Near each end of a cutting machine's travel, something on the side of the rail has to push up the roller plunger of a limit switch and keep it pushed while the machine runs on, up to 125 mm further. The roller is 12 mm across and 5 mm wide, runs 6 to 11 mm out from the side of the rail's head with its lowest point 8 mm below the rail's top, and has 5 mm of stroke; the truck's end cover passes 15 mm out from that same side. Two M6 screws 250 mm apart and 25 mm below the rail's top already go through the 50 mm head into a rack behind it and may be replaced by longer ones; 240 pieces a year, in slag and dust.

Using the rack's own screw positions saves drilling the rail, so the cam is 280 mm long with holes at 250 mm. It is laser-cut from 12 mm S235, which reaches under the full width of the roller and leaves 3 mm to the passing cover. No screw head fits in that gap, so the holes are countersunk for M6x70 screws, which still reach 8 mm into the rack.

The top stands 5 mm below the rail's top and lifts the roller 3 mm of its 5 mm stroke. The ends lie 10 mm lower, clear of the free roller, and ramps 20 mm long join the two levels at about 27°. The flat top is 180 mm long, so the switch stays pressed through the 125 mm of overrun. Both ends are the same, so one shape serves both ends of the track.

CAD program (build123d, mm):

```python
"""Limit cam. The origin is on the side of the rail's head, midway between the two screws and 25 mm below the rail's top; z points up, -y away from the rail."""

from dataclasses import dataclass, replace
from functools import cache
from itertools import product as combinations
from build123d import *

WAYS = {"+X": (1, 0, 0), "-X": (-1, 0, 0), "+Y": (0, 1, 0), "-Y": (0, -1, 0), "+Z": (0, 0, 1), "-Z": (0, 0, -1)}
CUT = Mode.SUBTRACT


def at(x=0, y=0, z=0, up="+Z", along=None):
    """A place whose z axis points `up` and whose x axis points `along`."""
    return Location(Plane((x, y, z), WAYS[along or ("+Y" if up[1] == "X" else "+X")], WAYS[up]))


def pm(half, centre=0):
    return (centre - half, centre + half)


def grid(xs=0, ys=0, zs=0, up="+Z"):
    return [at(*p, up) for p in combinations(*(v if isinstance(v, (tuple, list)) else [v] for v in (xs, ys, zs)))]


def mirrored(half):
    """A whole outline from its right half, listed from the bottom up."""
    return [*half, *((-u, *rest) for u, *rest in reversed(half))]


@dataclass(frozen=True, eq=False)
class Screws:
    """Each place is the middle of the face that bears on the work, or of a countersunk head's flush top, with z pointing out of the work."""

    kind: str
    d: int
    length: int
    places: list

    def on(self, *frames):
        return replace(self, places=[frame * place for frame in frames for place in self.places])


CLEARANCE = {3: 3.4, 4: 4.5, 5: 5.5, 6: 6.6, 8: 9, 10: 11, 12: 13.5, 16: 17.5}
COUNTERBORE = {3: 6.5, 5: 9.5, 6: 11}
CAM_T, CAM_HALF = 12, [(140, -8), (140, 10), (110, 10), (90, 20)]
CAM_SCREWS = Screws("Countersunk", 6, 70, grid(pm(125), -CAM_T, 0, "-Y"))


def outline(plane, points):
    """A sketch through the points; a third number rounds that corner."""
    with BuildSketch(plane) as sketch:
        Polygon(*(p[:2] for p in points), align=None)
        for u, v, radius in (p for p in points if len(p) > 2):
            fillet(sketch.vertices().sort_by_distance((u, v, 0))[0], radius)
    return sketch.sketch


def profile(axis, span, points, mode=Mode.ADD):
    """Extrudes an outline along an axis: (y, z) along X, (x, z) along Y, (x, y) along Z."""
    low, high = sorted(span)
    plane = {"X": Plane.YZ.offset(low), "Y": Plane.XZ.offset(-high), "Z": Plane.XY.offset(low)}[axis]
    extrude(outline(plane, points), high - low, dir=plane.z_dir, mode=mode)


def turn(points, mode=Mode.ADD):
    """Revolves (radius, z) points about z."""
    revolve(outline(Plane.XZ, points), Axis.Z, mode=mode)


@cache
def form_tool(*points):
    with BuildPart() as tool:
        turn(points)
    return tool.part


def plunge(places, *points):
    tool = form_tool(*points)
    with Locations(*places):
        add(tool, mode=CUT)


def clearance(screws, sunk=0, depth=None):
    """Clearance holes, with a countersink or with a counterbore that rises `sunk` above the head's seat."""
    r, end = CLEARANCE[screws.d] / 2, -(depth or screws.length)
    if screws.kind == "Countersunk":
        mouth = [(r, r - 1.12 * screws.d), (1.12 * screws.d, 0), (0, 0)]
    elif sunk:
        mouth = [(r, 0), (COUNTERBORE[screws.d] / 2, 0), (COUNTERBORE[screws.d] / 2, sunk), (0, sunk)]
    else:
        mouth = [(r, 0), (0, 0)]
    plunge(screws.places, (0, end), (r, end), *mouth)


@cache
def make_limit_cam():
    with BuildPart() as cam:
        profile("Y", (-CAM_T, 0), mirrored(CAM_HALF))
        clearance(CAM_SCREWS)
    return cam.part


result = make_limit_cam()
```
